Each end of a robot's two levelling rods has an eye with a ball bearing in it. The open side of the eye needs closing, and the bearing's outer ring needs holding in.

Take the bearing's outer face as zero. The eye's bore is 80 mm H7 and runs on for another 18.8 mm to the rod's face, which is flat to 116 mm across. The outer ring reaches from the bore in to about 58 mm. On the pin's end, in the middle, sit a washer of 48 mm and a screw head; they turn against the rod and stand 17 mm high.

The rod pushes sideways with less than 300 N. Dust and drops of drink must stay out. A fitter must be able to get at the screw again. Rod and eye are aluminium. Number: 1,200 a year.

One turned cup closes the eye and holds the bearing, with no screws or threads in the rod. It is 6061-T6, so it grows with the aluminium eye and keeps its fit.

The skirt is 18.8 mm long, so its end meets the outer ring as the rim meets the rod's face. Its 70 mm bore leaves room round the washer, and 1.8 mm above the screw head.

Only the last 6 mm of the skirt, next to the rim, are oversize, by 0.07 mm. The rest is 78 mm and slides in freely, so the cap starts straight and needs little force. This short land should hold roughly 1 kN, well above the 300 N.

The rim is 98 mm across for the first 2 mm, then 110 mm. That leaves a groove in which a fitter can set a lever and prise the cap off. The closing wall is 5 mm thick.

The model, in CadQuery:

```python
"""Rod cap."""

import cadquery as cq

ROD_NEAR = -120
LUG_NEAR = -180
TIGHT = 0.07
CHAMFER = 0.5

PIN_D = 40
PIN_COLLAR = 11
ROD_BEARING = (PIN_D, 80, 30.2)
CAP_DEEP = round(ROD_NEAR - LUG_NEAR - PIN_COLLAR - ROD_BEARING[2], 1)

BORE_R = 70 / 2
NOSE_R = (ROD_BEARING[1] - 2) / 2
LAND_R = (ROD_BEARING[1] + TIGHT) / 2
GAP_R = 98 / 2
RIM_R = 110 / 2
LAND_Z = CAP_DEEP - 6
RIM_Z = CAP_DEEP + 2
TOP_Z = RIM_Z + 3

# a short press land, and a gap under the rim to prise it off
profile = [
    (BORE_R + CHAMFER, 0),
    (NOSE_R - CHAMFER, 0),
    (NOSE_R, CHAMFER),
    (NOSE_R, LAND_Z),
    (LAND_R - CHAMFER, LAND_Z),
    (LAND_R, LAND_Z + CHAMFER),
    (LAND_R, CAP_DEEP),
    (GAP_R - CHAMFER, CAP_DEEP),
    (GAP_R, CAP_DEEP + CHAMFER),
    (GAP_R, RIM_Z),
    (RIM_R - CHAMFER, RIM_Z),
    (RIM_R, RIM_Z + CHAMFER),
    (RIM_R, TOP_Z - CHAMFER),
    (RIM_R - CHAMFER, TOP_Z),
    (0, TOP_Z),
    (0, CAP_DEEP),
    (BORE_R, CAP_DEEP),
    (BORE_R, CHAMFER),
]

result = cq.Workplane("XZ").polyline(profile).close().revolve(360, (0, 0, 0), (0, 1, 0))
```
